A rinse tank in our automated wafer etch bench empties through a round hole of 130 mm in its flat floor. Design the plug that shuts this hole from below.

Heights are from the floor's underside, on the hole's axis. A soft O-ring, 140 mm inside with a 5 mm cord, seals against that face. An air cylinder moves the plug straight down by 40 mm. Its 12 mm rod ends in an M12 thread, which reaches from 20 to 10 mm below the datum when shut. It pushes and pulls with 400 N, 550 N at most. Water stands 300 mm above the datum.

The plug passes through a 220 mm opening in the shelf under the tank. The cylinder's top is 75 mm below the datum. The plug meets pure water with traces of sulphuric or hydrofluoric acid, and no water may leak through it along the rod. We need 24 a year.

The plug must hold back little: water 300 mm deep pushes on the ring's circle with 1000 × 9.81 × 0.30 × 0.0165 = 49 N, against the cylinder's 400 N. The harder demands are a sure seal and resistance to the acids. So it is a plain disc turned from HDPE, which bears the dilute acids.

- **Groove:** 4 mm deep, so the 5 mm cord stands 1 mm proud. The plug's face would meet the floor at 20% squeeze, so the ring cannot be crushed further; how far 400 N squeezes it is to be tested. Straight walls would not hold the ring when the plug opens: 300 mm of water can lift it with up to 0.0029 × 5 × 456 = 6.6 N, while its 17 g weigh 0.17 N, and a ring washed out of place no longer seals. So the groove is a dovetail on the ring's middle diameter of 145 mm, 4.4 mm wide at the mouth and 8 mm at the bottom. The mouth is 0.6 mm narrower than the cord, which must be pressed in. The groove offers (4.4 + 8) / 2 × 4 = 24.8 mm² to a cord of 19.6 mm².
- **Diameter:** 165 mm leaves a 6 mm rim outside the groove's bottom and passes the shelf's opening with 27.5 mm all round.
- **Thread:** M12, in a blind hole 17 mm deep. The 3 mm left above it closes the leak path. The hole must end flat, as drawn: the point of a common 10.2 mm drill is 3.1 mm long and would break through. Over 10 mm of engagement, 550 N gives 550 / (π × 12 × 10) = 1.5 MPa.
- **Thickness:** 20 mm; when open, the plug stays 15 mm above the cylinder.

The model, in FreeCAD:

```python
"""Dump plug."""

import FreeCAD as App
import Part
from FreeCAD import Vector

DUMP_PLUG_T = 20
DUMP_RING = (140, 5)
DUMP_GROOVE, DUMP_THREAD = (4.4, 8, 4), 17  # groove: width at the mouth and at the bottom, depth

middle, (mouth, bottom, depth) = sum(DUMP_RING) / 2, DUMP_GROOVE  # middle: the radius of the ring's cord line
plug = Part.makeCylinder(165 / 2, DUMP_PLUG_T, Vector(0, 0, -DUMP_PLUG_T))
# A dovetail, whose mouth is narrower than the cord and holds the ring
groove = Part.makeCone(middle + bottom / 2, middle + mouth / 2, depth, Vector(0, 0, -depth)).cut(
    Part.makeCone(middle - bottom / 2, middle - mouth / 2, depth, Vector(0, 0, -depth))
)
plug = plug.cut(groove)
plug = plug.cut(Part.makeCylinder(12 / 2, DUMP_THREAD, Vector(0, 0, -DUMP_PLUG_T)))

result = plug
Part.show(result)
```
